A 35 kV-class transformer socket must be earthed on its outside. This piece provides that surface. Depths in mm from the socket's mouth.

- A conductive rubber cuff grips it: 67 to 68 across, from 3 to 13 deep.
- Three 9.5 mm studs, on circles of 111 to 119, pass through it. Their washers press at 19.6 deep with 4.7 kN each and earth it.
- Resistance from cuff to washers: under 5,000 ohm.
- A glass-filled insulator is injected against its back at high pressure and heat. The two must never part. The insulator's back is at 33.3, with a gasket groove from 30.1 deep, 64.6 to 83.2 across; leave 1.5 of insulator before either.
- Six insulator posts, 16.4 wide, stand every 60° from 30° beside a stud. Their inner faces slant 25° and lie 45.5 from the axis at mid-width.
- The insulator's gate pad, 17 wide, takes the edge of the side opposite one stud, from 43.2 off the axis outward.
- Corners stay within 72 of the axis.
- Needed: 100,000 a year.

It has to conduct only on its surface, so I mould a shell in PPS-GF40 and give it a semi-conducting paint. The resin stands the heat of the second moulding and shrinks like a glass-filled insulator. The coat is estimated at 300 ohm from neck to washers, to be tested on each batch.

The wall is 1.3 mm throughout. The neck starts at 67.0 mm and opens by 2° a side, so it draws from the mould and still suits the cuff. Behind a flat front the insulator would be 12 mm thick. I sink pockets into it, which leave about 3 mm of insulator before the gasket groove and the back. Ribs between them run from the neck out to the flange, three at each stud and three on each side.

Three hooks, 10.6 mm wide, turn back over the corners, and twelve fins reach into the insulator beside the posts. They key the shell in and split the thick lands there.

The part in build123d (millimetres):

```python
"""Collar."""

from math import cos, radians, sin, tan
from build123d import *

FRONT, BACK, TANK_FACE = 19.6, 33.3, 33.7
DRAFT = 1
NECK_R, NECK_DRAFT, COLLAR_Z = 33.5, 2, 3
OIL_MOUTH_R = 30.7
CORNER_R, CORNER_ROUND, SIDE_R, SIDE_ANGLE = 70.3, 2.5, 45.9, 55
SLOT_R, SLOT_L, SLOT_W = 56.8, 16.8, 11.4
GATE_ANGLE = 180
GATE_R = 47.7
GATE_W = 17
PAD_R = 43.2
SEAT_Z = 30.1
SKIN, RIM = 1.3, 1.4
HOOK_W, HOOK_R, HOOK_Z = 10.6, 69.8, 24.8
POCKET_EDGE = [(57, 10.1), (49.3, 15.6), (45.6, 13.6), (27.8, 26), (30, 29.8)]
POCKET_Z, DEEP_Z, DEEP_R = 25.8, 29, 46
RAMP_Z, RAMP_R, RAMP_W, GAP_W, GAP_PITCH = 13.3, 44.2, 21.8, 2.2, 7.8
SPUR_R, SPUR_W, SPUR_ANGLES = 41.4, 6.2, (30, 60, 90)
TAB_ANGLE = 30
TAB_OUT = 48.9
TAB_SEAM = 41.2
TAB_FOOT_W = 16.4
ANCHOR_IN, ANCHOR_Y, ANCHOR_Z = 37.8, 6.5, 28.2
TAB_SKEW = SIDE_ANGLE - TAB_ANGLE


def lean(height, angle=DRAFT):
    """How far a drafted wall moves over its height."""
    return height * tan(radians(angle))


def drafted(sketch, start, end, angle=DRAFT):
    """A prism that has the sketch's size at depth start, and narrows toward depth end."""
    neutral = Plane((0, 0, start), z_dir=(0, 0, end - start))
    with BuildPart() as prism:
        with BuildSketch(Plane.XY.offset(start)):
            add(sketch)
        extrude(amount=end - start)
        draft(prism.faces().filter_by(Plane.XY, reverse=True), neutral, angle)
    return prism.part


def round_off(builder, *corners):
    """Fillets a sketch's corners, each given as (x, y, radius)."""
    for x, y, radius in corners:
        fillet(builder.vertices().sort_by_distance((x, y, 0))[0], radius)


def three(shape, start=0):
    """One copy for each corner."""
    return [shape.rotate(Axis.Z, start + angle) for angle in (0, 120, 240)]


def at_tabs(shape):
    """One copy at each tab, as the insulator's six posts are called here, mirrored about the corners."""
    return three(shape, TAB_ANGLE) + three(shape.mirror(Plane.XZ), -TAB_ANGLE)


def symmetric(*half):
    """A whole outline from its right half."""
    return [*half] + [(-x, y) for x, y in reversed(half)]


def all_round(*half):
    """A three-cornered outline from the points between a corner and the middle of a side."""
    corner = [(x, -y) for x, y in reversed(half)] + [*half]
    return [Vector(point).rotate(Axis.Z, angle) for angle in (0, 120, 240) for point in corner]


def tab_band(inner, outer, left, right, radius=0.4):
    """A parallelogram with two sides along the flange's edge and two along the tab's radius."""
    skew = radians(TAB_SKEW)
    corners = (inner, left), (outer, left), (outer, right), (inner, right)
    with BuildSketch() as band:
        Polygon(*[((n - y * sin(skew)) / cos(skew), y) for n, y in corners], align=None)
        if radius:
            fillet(band.vertices(), radius)
    return band.sketch


def flange_outline(inset=0):
    side_r, corner_r, angle = SIDE_R - inset, CORNER_R - inset, radians(SIDE_ANGLE)
    tip = corner_r, (side_r - corner_r * cos(angle)) / sin(angle)
    with BuildSketch() as outline:
        Polygon(*all_round(tip, (side_r * cos(angle), side_r * sin(angle))), align=None)
        fillet(outline.vertices().sort_by_distance((0, 0, 0))[-6:], CORNER_ROUND - inset)
        Circle(side_r)
    return outline.sketch


def collar_outline():
    """The seam between collar and body, which passes inside the tabs and the gate pad."""
    with BuildSketch() as outline:
        add(flange_outline(RIM))
        add(at_tabs(tab_band(TAB_SEAM, TAB_OUT, -TAB_FOOT_W / 2, TAB_FOOT_W / 2, 1)), mode=Mode.SUBTRACT)
        with PolarLocations(GATE_R, 1, GATE_ANGLE):
            Rectangle(2 * (GATE_R - PAD_R), GATE_W, mode=Mode.SUBTRACT)
    return outline.sketch


def front_rib(width, foot_r, end_r, inset):
    """A drafted rib that slopes from the neck down to the flange's front, and runs on level with it."""
    top, level, floor = RAMP_Z + inset, FRONT + inset, DEEP_Z + inset
    with BuildPart() as rib:
        with BuildSketch(Plane.XZ):
            Polygon((OIL_MOUTH_R, floor), (OIL_MOUTH_R, top), (NECK_R - inset / 3, top),
                    (foot_r - inset / 3, level), (end_r, level), (end_r, floor), align=None)
        extrude(amount=width, both=True)
        with BuildSketch(Plane.YZ):
            Polygon(*symmetric(*[(width / 2 - inset + lean(z - FRONT), z) for z in (0, BACK)]), align=None)
        extrude(amount=end_r, mode=Mode.INTERSECT)
    return rib.part


def ribbed_front(inset):
    """All that lies behind the collar's outer face (inset 0) or behind its inner face (inset SKIN)."""
    with BuildSketch() as edge:
        Polygon(*all_round(*POCKET_EDGE), align=None)
        if inset:
            offset(amount=inset, kind=Kind.INTERSECTION)
        fillet(edge.vertices().sort_by_distance((0, 0, 0))[:6], 2.5 - inset)
        fillet([v for v in edge.vertices() if SPUR_R < Vector(v).length < SLOT_R], 0.8)
    with BuildSketch() as gap:
        RectangleRounded(2 * (RAMP_R + inset), GAP_W + 2 * inset, 0.5 + inset)
    with BuildSketch() as neck:
        Circle(NECK_R - inset)
    with BuildPart() as pocket:
        add(drafted(edge.sketch, FRONT, DEEP_Z + inset))
        fillet(pocket.edges().group_by(Axis.Z)[-1], 0.5)
        with BuildSketch(Plane.XZ) as step:  # the floor is higher over the gasket's seat
            r, z = DEEP_R - inset, POCKET_Z + inset
            Polygon((0, z), (r, z), (r + lean(BACK - z), BACK), (0, BACK), align=None)
            round_off(step, (r, z, 1))
        revolve(axis=Axis.Z, mode=Mode.SUBTRACT)
    with BuildPart() as ramp:  # a slot's pad and its three ribs
        add(front_rib(RAMP_W, RAMP_R, CORNER_R, inset))
        with GridLocations(0, GAP_PITCH, 1, 2):
            add(drafted(gap.sketch, POCKET_Z + inset, 0, -DRAFT), mode=Mode.SUBTRACT)
    with BuildPart() as front:
        with BuildSketch(Plane.XY.offset(FRONT + inset)):
            Circle(2 * SIDE_R)
        extrude(amount=BACK - FRONT - inset)
        add(pocket.part, mode=Mode.SUBTRACT)
        add(drafted(neck.sketch, COLLAR_Z, SEAT_Z, -NECK_DRAFT))
        add(three(ramp.part))
        for angle in SPUR_ANGLES:
            add(three(front_rib(SPUR_W, SPUR_R, DEEP_R, inset), angle))
    return front.part


def corner_hooks(reach):
    """The collar's lips, which turn back over the three corners."""
    with BuildSketch() as hook:
        with Locations((HOOK_R - SKIN, 0)):
            Rectangle(reach, HOOK_W, align=(Align.MIN, Align.CENTER))
    return three(drafted(hook.sketch, FRONT, HOOK_Z))


def anchors():
    """The collar's fins, which key it into the body and part the thick lands beside the tabs."""
    fins = [tab_band(ANCHOR_IN, TAB_SEAM, y - SKIN / 2, y + SKIN / 2, 0) for y in (-ANCHOR_Y, ANCHOR_Y)]
    return [copy for fin in fins for copy in at_tabs(drafted(fin, FRONT + SKIN, ANCHOR_Z))]


def stud_slots():
    with BuildSketch() as slot:
        with Locations((SLOT_R, 0)):
            SlotOverall(SLOT_L, SLOT_W)
    return three(drafted(slot.sketch, FRONT, TANK_FACE, -DRAFT))


with BuildPart() as collar:
    with BuildSketch():
        add(collar_outline())
    extrude(amount=BACK - SKIN)
    add(ribbed_front(0), mode=Mode.INTERSECT)
    add(ribbed_front(SKIN), mode=Mode.SUBTRACT)
    add(stud_slots(), mode=Mode.SUBTRACT)
    add(corner_hooks(SKIN) + anchors())

result = collar.part
```
